Needed: the body of a small camera on the robot's nose, 20,000 a year, for indoor use. Datum: lens axis, y up, z forward; the chassis face is at z −7.

- Chassis: a slot 16.3 mm wide, y −5.6 to −0.5, free back to z −15. A tab below takes an M2 screw upward at z 8; its top is at y −16.6. The screw is undone at every rebuild.
- Nose: a hollow at least 39 mm wide, reaching back to z −6.
- Camera board: 27.6 × 22 mm, its middle at x −0.5, y 0, back face z 9.8, 2 mm thread-forming screws at (−11, 8) and (11, −8).
- USB-C socket: mouth at x −15.8, z 12.6. Its plug body is 12 mm high and 6.2 mm wide.
- Front bezel, ABS, welded on: 33.6 mm square, R7.1, seated at z 19.6, with a 30.1 mm square spigot 1.2 mm long.
- Accessory foot on top: 6.5 mm wide, 3.5 mm deep, with a half-round front end, entering from behind to z 11, carrying 0.2 kg.

The bezel is ABS and is welded on, so the housing is ABS too. It is a moulded box, 33.4 mm square with 1.6 mm walls, parted at its mouth where the bezel hides the line.

One screw alone would let the camera turn. So a hollow tenon, 16 × 5 mm, reaches back into the chassis slot to z −14.6 and takes tilt and twist. The M2 screw from below then only keeps the tenon in. It goes into a brass insert, because a thread cut in ABS would wear out with repeated rebuilding.

A round boss 32 mm across reaches 5.3 mm back into the nose's hollow and joins box and tenon, with two ribs inside it. Posts carry the board at z 9.8. The plug side has a shallow 18 × 10.6 mm recess, about 0.37 mm deep, so that the plug goes fully home. The accessory's slot is cut into a thickened block under the top wall. Its sides are straight and it is open above and behind, so without a screw a 0.2 kg accessory would lift out when the robot tips or jolts. An M2 screw at z 5 therefore holds the foot down from above; it is driven before the camera goes onto the robot, since the foot enters from behind. The accessory's designer is asked for a 2.2 mm hole in the foot, 6 mm behind its front end. The screw's brass insert is 4 mm long, but the slot's floor alone is only 1.6 mm thick. So a boss 5.4 mm wide carries the block down to y 8.5 there. It rises from the round boss's floor to z 8 and stays 1.8 mm behind the camera board.

CAD program (build123d, mm):

```python
"""Camera housing."""

import math
from build123d import *

CUT = Mode.SUBTRACT
DRAFT = 1
WALL = 1.6
CORNER_R = 0.75
PILOT_R = 0.8
BOSS_R = 2.2
SMALL_INSERT = (2, 4)
CAMERA_W = 33.4
CAMERA_R = 7
CAMERA_L = 19.6
CAMERA_BOSS_R, CAMERA_BOSS_L, CAMERA_SCREW_Z, CAMERA_PORT_Z = 16, 5.3, 8, 12.6
TENON, TENON_Y = (16, 5, 14.6), -3.1  # reaches into the chassis slot: width, height, reach behind z 0
CAMERA_BOARD_Z = (9.8, 11)
CAMERA_BOARD_SCREWS = ((-11, 8), (11, -8))
USB_C = (8.9, 3.2, 7.3)
FOOT_SCREW_Z = 5  # holds an accessory's foot down in its slot


def outline(*corners):
    """A polygon; a third number rounds that corner."""
    if sum(a[0] * b[1] - b[0] * a[1] for a, b in zip(corners, corners[1:] + corners[:1])) < 0:
        corners = corners[::-1]
    with BuildSketch() as s:
        Polygon(*[c[:2] for c in corners], align=None)
        for x, y, radius in (c for c in corners if len(c) == 3):
            fillet(s.vertices().sort_by_distance((x, y, 0))[0], radius)
    return s.sketch


def rect(w, h, r=0, at=(0, 0)):
    with BuildSketch() as s, Locations(at):
        RectangleRounded(w, h, r) if r else Rectangle(w, h)
    return s.sketch


def oval(w, h, at=(0, 0)):
    with BuildSketch() as s, Locations(at):
        SlotOverall(max(w, h), min(w, h), rotation=90 * (h > w))
    return s.sketch


def prism(sketch, z0, z1, draft=0, on=Plane.XY):
    """The sketch, drawn at z0 above the plane, carried to z1; it narrows on the way by the draft."""
    face = Pos(0, 0, z0) * sketch.face()
    face = on * (face if face.normal_at().Z * (z1 - z0) > 0 else -face)
    way = face.normal_at() * abs(z1 - z0)
    return Solid.extrude_taper(face, way, draft) if draft else Solid.extrude(face, way)


def pad(sketch, z0, z1, draft=0, on=Plane.XY, mode=Mode.ADD):
    add(prism(sketch, z0, z1, draft, on), mode=mode)


def pocket(sketch, z0, z1, draft=0, on=Plane.XY):
    pad(sketch, z0, z1, draft, on, CUT)


def posts(places, r, z0, z1, draft=0, on=Plane.XY, mode=Mode.ADD):
    """Round bosses of radius r at z0 that narrow toward z1."""
    r1, h = r - abs(z1 - z0) * math.tan(math.radians(draft)), abs(z1 - z0)
    planes = [Plane((x, y, z0), x_dir=(1, 0, 0), z_dir=(0, 0, z1 - z0)) for x, y in places]
    add([on.location * (Solid.make_cone(r, r1, h, p) if draft else Solid.make_cylinder(r, h, p)) for p in planes], mode=mode)


def holes(places, r, z0, z1, draft=0, on=Plane.XY):
    posts(places, r, z0, z1, draft, on, CUT)


def edges_at(part, z):
    return [e for e in part.edges() if abs(e.bounding_box().min.Z - z) < 1e-3 and e.bounding_box().size.Z < 1e-3]


def inside_corners(part, longer=0):
    """The edges above that length at which two faces meet in a sharp inside corner."""
    solid, faces, corners = part.solid(), {}, ShapeList()
    for face in solid.faces():
        for edge in face.edges():
            faces.setdefault(edge, []).append(face)
    for edge, met in faces.items():
        if len(met) == 2 and edge.length > longer:
            a, b = (face.normal_at(edge @ 0.5) for face in met)
            if a.get_angle(b) > 45 and solid.is_inside(edge @ 0.5 + (a - b) * 0.02):
                corners.append(edge)
    return corners


def hollow_out(sketch, z0, z1, draft, radius):
    """A pocket whose floor, at z1, is rounded into its walls."""
    with BuildPart() as room:
        pad(sketch, z0, z1, draft)
        fillet(edges_at(room, z1), radius)
    add(room.part, mode=CUT)


AXIS = [(0, 0)]
FRONT = Plane.XZ  # x across, y forward, offsets downward
SIDE = Plane.YZ  # x up, y forward, offsets toward the robot's left


def camera_outline(inset=0.0):
    return rect(CAMERA_W - 2 * inset, CAMERA_W - 2 * inset, CAMERA_R - inset)


half = CAMERA_W / 2
with BuildPart() as housing:
    pad(camera_outline(), CAMERA_L, 0, 0.6)
    fillet(edges_at(housing, 0), 0.4)
    posts(AXIS, CAMERA_BOSS_R, 0.1, -CAMERA_BOSS_L, DRAFT)
    hollow_out(camera_outline(WALL), CAMERA_L, WALL, 0.6, CORNER_R)
    holes(AXIS, CAMERA_BOSS_R - WALL, WALL + 1, WALL - CAMERA_BOSS_L, DRAFT)
    pad(rect(*TENON[:2], 0.6, at=(0, TENON_Y)), -CAMERA_BOSS_L, -TENON[2], 0.5)
    for x in (-6.6, 6.6):  # ribs inside the boss, in front of the tenon
        pad(rect(1.4, 2 * CAMERA_BOSS_R - 5, at=(x, 0)), 1 - CAMERA_BOSS_L, WALL, 0.6)
    fillet([e for e in inside_corners(housing.part) if e.center().Z < -0.5], CORNER_R)
    pocket(rect(TENON[0] - 4.2, TENON[1] - 2.8, 0.5, at=(0, TENON_Y)), WALL + 1 - CAMERA_BOSS_L, 1.4 - TENON[2], 0.6)
    pad(rect(10, 4.4, at=(0, half - 3)), 1 - CAMERA_BOSS_L, 12.6, 0.6)
    pad(rect(5.4, 4, at=(0, half - 6.2)), 1 - CAMERA_BOSS_L, FOOT_SCREW_Z + 3, 0.6)  # for the insert of the foot's screw; ends behind the board
    pad(rect(5.4, 4.4, at=(0, 3.1 - half)), 1 - CAMERA_BOSS_L, CAMERA_SCREW_Z + 2.7, 0.6)
    pocket(outline((-3.6, -8), (3.6, -8), (3.3, 11, 3.2), (-3.3, 11, 3.2)), -half - 1, 3.6 - half, on=FRONT)  # slot for an accessory
    holes([(0, FOOT_SCREW_Z)], SMALL_INSERT[0] / 2 + 0.5, -half - 1, 9.2 - half, on=FRONT)
    for x in (-6.6, 6.6):
        pocket(oval(1, 8, at=(x, 8.6)), -half - 1, 0.7 - half, on=FRONT)
    pocket(rect(18, 10.6, 4.5, at=(0, CAMERA_PORT_Z - 0.4)), -half - 1, 0.45 - half, on=SIDE)
    pocket(rect(USB_C[0] + 0.4, USB_C[1] + 0.4, 1.4, at=(0, CAMERA_PORT_Z)), -half - 1, WALL + 0.6 - half, on=SIDE)
    holes([(0, CAMERA_SCREW_Z)], SMALL_INSERT[0] / 2 + 0.5, half + 1, half - 6.5, on=FRONT)
    posts(CAMERA_BOARD_SCREWS, BOSS_R + 0.1, 1 - CAMERA_BOSS_L, CAMERA_BOARD_Z[0], 0.6)
    holes(CAMERA_BOARD_SCREWS, PILOT_R + 0.04, CAMERA_BOARD_Z[0], WALL, 0.6)

result = housing.part
```
